- Job: an end stop in a survey aircraft that keeps heavy equipment from sliding fore and aft. One piece has to serve three places; 90 a year.
- Places 1 and 2: under a flat plywood deck, one at each end of a battery strapped against it. The battery is 86 mm long and 43 mm deep. Its end faces are flat from 9 to 34 mm below the deck. A bulkhead stands 19 mm ahead of it.
- Place 3: on the rear face of an upright frame. The fuel tank's end wall is 20.5 mm behind that face. A sponge pad, 12 × 16 mm and 6 mm thick, sits between block and tank and should be squeezed to 4.5 mm.
- Loads at 6 g: 34 N from the battery, 78 N from the tank.
- Dry bay; never taken out.

The tank sets one size: 20.5 less 4.5 mm of squeezed pad leaves 16 mm. The same 16 mm fits in the 19 mm ahead of the battery, so one block does all three jobs.

It is laser-cut from 12 mm birch plywood, which bonds to the deck and frame with the same epoxy and is as wide as the pad. The outline is 15.8 × 24 mm; the 0.2 mm off the length lets it go in beside the battery.

Under the deck it hangs 24 mm down and so covers 15 mm of the battery's flat end. If the 34 N acts at its lowest edge, the bond bends at 34 × 24 / (12 × 15.8² / 6) = 1.6 MPa, which epoxy on plywood carries. At the tank, 78 N presses squarely on the block. There are no holes or screws.

The part in CadQuery (millimetres):

```python
"""Stop block. It takes the push of the tank or the battery at launch and landing.

x runs aft and y up from the block's lower end; where it hangs under the deck, the deck's underside is y = 24."""

import cadquery as cq

PLAY = 0.2  # off the block's length, half at each end
PLY12 = 12
STOP_BLOCK = (16, 24)

result = (
    cq.Workplane("XY")
    .box(STOP_BLOCK[0] - PLAY, STOP_BLOCK[1], PLY12, centered=False)
    .translate((PLAY / 2, 0, 0))
)
```
